Two wrist joints of an outdoor robot arm need a removable cover over their electronics, proof against rain and jets of water. The housing ends in a flat rim of 78 mm outside and 67 mm inside diameter, with three M2.5 threads on a radius of 36.25 mm, 120° apart. Leads inside stand up to 5.5 mm above the rim, within 26 mm of the axis. Three posts of a cable guide stand in the bore, up to 30.25 mm from the axis; they end 3 mm below the rim, and the screw heads on them level with it. On one of the two covers a cable clip with a round foot of 20 mm is glued to the middle of the outside. Fitters open them with a hex key. At two a robot, that is 200 a year.

The cover must seal, clear the leads and offer a flat place for the clip. At 200 a year I print it in PA12 powder and paint it.

A spigot 4 mm long enters the 67 mm bore with 0.3 mm to spare all round. Its groove leaves 1.15 mm for an O-ring of 1.5 mm cord, a squeeze of 23 %. The seal works on the bore, so the three small screws only hold the cover on.

Outside it is 12 mm high. A flat strip 23.4 mm wide crosses the top and takes the clip's 20 mm foot; a facet slopes down to each side. The room inside is 61 mm across, which passes the posts with 0.25 mm to spare, and 8 mm high under the strip. The sloping roof is 1.9 mm thick. Under it, 26 mm from the axis, the room is still 6 mm high, 0.5 mm more than the leads need.

The screw heads sit in wells 6 mm wide on 2 mm of plastic. The wells are open outward, so water runs out, and they lie outside the seal.

The part in CadQuery (millimetres):

```python
"""Small cap."""

import cadquery as cq

cap_h = 12
cap_strip = 0.3
SMALL = dict(room=33.5, barrel=39)
CLEAR = {2.5: 2.9}


def cap_spigot(size):
    """It carries an O-ring of 1.5 mm cord, squeezed by 23 %."""
    groove, land = size["room"] - 1.15, size["room"] - 0.3
    return [(land, -4), (land, -3), (groove, -3), (groove, -1), (land, -1), (land, 0)]


size = SMALL

r, t = size["barrel"], 2
screw_r = (size["barrel"] + size["room"]) / 2


def roof(drop):
    """The space under the sloping roof, lowered by drop."""
    return (
        cq.Workplane("YZ")
        .workplane(offset=-r - 1)
        .polyline([
            (-r - 1, -5),
            (r + 1, -5),
            (r + 1, 4 - drop),
            (cap_strip * r, cap_h - drop),
            (-cap_strip * r, cap_h - drop),
            (-r - 1, 4 - drop),
        ])
        .close()
        .extrude(2 * (r + 1))
    )


room = (
    cq.Workplane("XY")
    .workplane(offset=-5)
    .circle(size["room"] - 3)
    .extrude(cap_h - t - 2 + 5)
    .intersect(roof(t))
)

p = (
    cq.Workplane("XZ")
    .polyline([(0, -4), *cap_spigot(size), (r, 0), (r, cap_h - 5), (r - 4, cap_h + 1), (0, cap_h + 1)])
    .close()
    .revolve(360, (0, 0, 0), (0, 1, 0))
    .intersect(roof(0))
    .cut(room)
)

pocket = (
    cq.Workplane("XY", origin=(screw_r + 3.5, 0, 2))
    .rect(13, 6)
    .extrude(cap_h)
    .edges("|Z")
    .fillet(2.9)
)
for angle in (60, 180, 300):
    p = p.cut(pocket.rotate((0, 0, 0), (0, 0, 1), angle))

screw_holes = cq.Workplane("XY").polarArray(screw_r, 60, 360, 3).circle(CLEAR[2.5] / 2).extrude(2)

result = p.cut(screw_holes)
```
